Design the door through which owners change a robot vacuum's battery. Measure in mm from the bay's centre, with heights up from the robot's underside, where the door must lie flush.

The opening is 76 × 148, with corner radii of 2. At each end it has an extension 14 wide, centred 10 behind the middle and reaching out to 89. In these, at ±82.5, chassis bosses with 2.3 pilot holes end at height 6.3. The chassis's own underside is at height 2.

The pack, 74.4 × 137 and 19.5 high, must rest at height 3.6. It lies 4.8 to the left, has 6 mm radii along its long edges, and holds four rows of cells 18.6 apart. It weighs 0.4 kg; allow 40 N when the robot is set down hard. Foam of 50 × 110, 2 mm thick, on the bay's roof, at height 24.5, is squeezed to 1.4 and presses the pack onto the door. In the carton, packing backs the door.

Flammability class V-0, damp floors, one ordinary screwdriver. 60,000 a year.

The door is a 2 mm plate of ABS V0, which meets the flammability class. It is injection moulded, with a gap of 0.3 mm all round.

A rim 1.5 mm wide and 1.4 mm high finds the bay and ends 0.2 mm below the pack. Four ribs, 1.6 mm high and 18 mm apart, carry the pack at height 3.6. Each lies under a row of cells, and the outer two are still inside the pack's rounded edges.

An ear at each end holds one screw. Its cup rises to the boss and has a 1.7 mm seat, so the head stays about 2 mm inside the underside and can't scratch the floor.

The narrowest section is the ear's neck, 13.4 × 2 mm. With the pack off centre, one screw takes 21 N, and 21 × 8.8 / 8.9 mm³ = 21 MPa. The foam's push comes on top: soft foam, at about 4 kPa when squeezed so far, adds 22 N. The screw then takes 33 N and the neck 33 MPa, not far below the 40 or so at which ABS yields, so the foam must be no firmer. The long span between two screws is the price for quick opening; its sag should be tested, with the foam pressing on the pack, at once and again after some weeks, as ABS creeps.

The model, in CadQuery:

```python
"""Battery cover. X is forward, Y left, Z up; the origin is on the floor under the robot's middle, so the bay's centre is at X = 72 and the robot's underside at Z = 9."""

import cadquery as cq

THIN = 2.0  # the door's plate
DRAFT = 1.0
TALL_DRAFT = 0.6  # the ribs
FLOATING = 3.9  # clearance hole of a 2.9 screw, with play for the tolerances of door and chassis
LEFT, RIGHT = 1, -1
SIDES = (LEFT, RIGHT)
BASE = 11  # the chassis's underside
BOTTOM = BASE - THIN
NOSE_Z = 15.3
BAY_X, BAY_Y, BAY_Z = (34, 110), 74, 33.5
BATTERY = (74.4, 137, 19.5)
BATTERY_FOAM = 2
LID_SCREW = (62, 82.5)


def block(x0, x1, y, z0, z1, radius):
    """A plate from -y to y with rounded corners."""
    return (
        cq.Workplane("XY", origin=((x0 + x1) / 2, 0, z0))
        .rect(x1 - x0, 2 * y)
        .extrude(z1 - z0)
        .edges("|Z")
        .fillet(radius)
    )


CUP_PLACES, CUP_Z = [(LID_SCREW[0], side * LID_SCREW[1]) for side in SIDES], NOSE_Z - 1.7


def screw_cups(body, places):
    """They sink the heads of a cover's screws."""
    cups = cq.Workplane("XY", origin=(0, 0, BASE)).pushPoints(places).circle(9.7 / 2).extrude(NOSE_Z - BASE, taper=DRAFT)
    heads = cq.Workplane("XY", origin=(0, 0, BOTTOM)).pushPoints(places).circle(6.7 / 2).extrude(CUP_Z - BOTTOM, taper=DRAFT)
    holes = cq.Workplane("XY", origin=(0, 0, CUP_Z)).pushPoints(places).circle(FLOATING / 2).extrude(NOSE_Z - CUP_Z)
    return body.union(cups).cut(heads).cut(holes)


def battery_door(grow=0):
    x, y = LID_SCREW
    bay = block(BAY_X[0] - grow, BAY_X[1] + grow, BAY_Y + grow, BOTTOM, BASE, 2)
    return bay.union(block(x - 7 - grow, x + 7 + grow, y + 6.5 + grow, BOTTOM, BASE, 1))


BATTERY_Z = BAY_Z - 0.7 * BATTERY_FOAM - BATTERY[2]

rim = block(BAY_X[0] + 0.3, BAY_X[1] - 0.3, BAY_Y - 0.3, BASE, BASE + 1.4, 2).cut(
    block(BAY_X[0] + 1.8, BAY_X[1] - 1.8, BAY_Y - 1.8, BASE, BASE + 1.4, 1)
)
ribs = (
    cq.Workplane("XY", origin=(0, 0, BASE))
    .pushPoints([(x, 0) for x in (45, 63, 81, 99)])
    .rect(1.4, 2 * (BAY_Y - 1))
    .extrude(BATTERY_Z - BASE, taper=TALL_DRAFT)
)
cover = battery_door(-0.3).union(rim).union(ribs)
cover = screw_cups(cover, CUP_PLACES)

result = cover
```
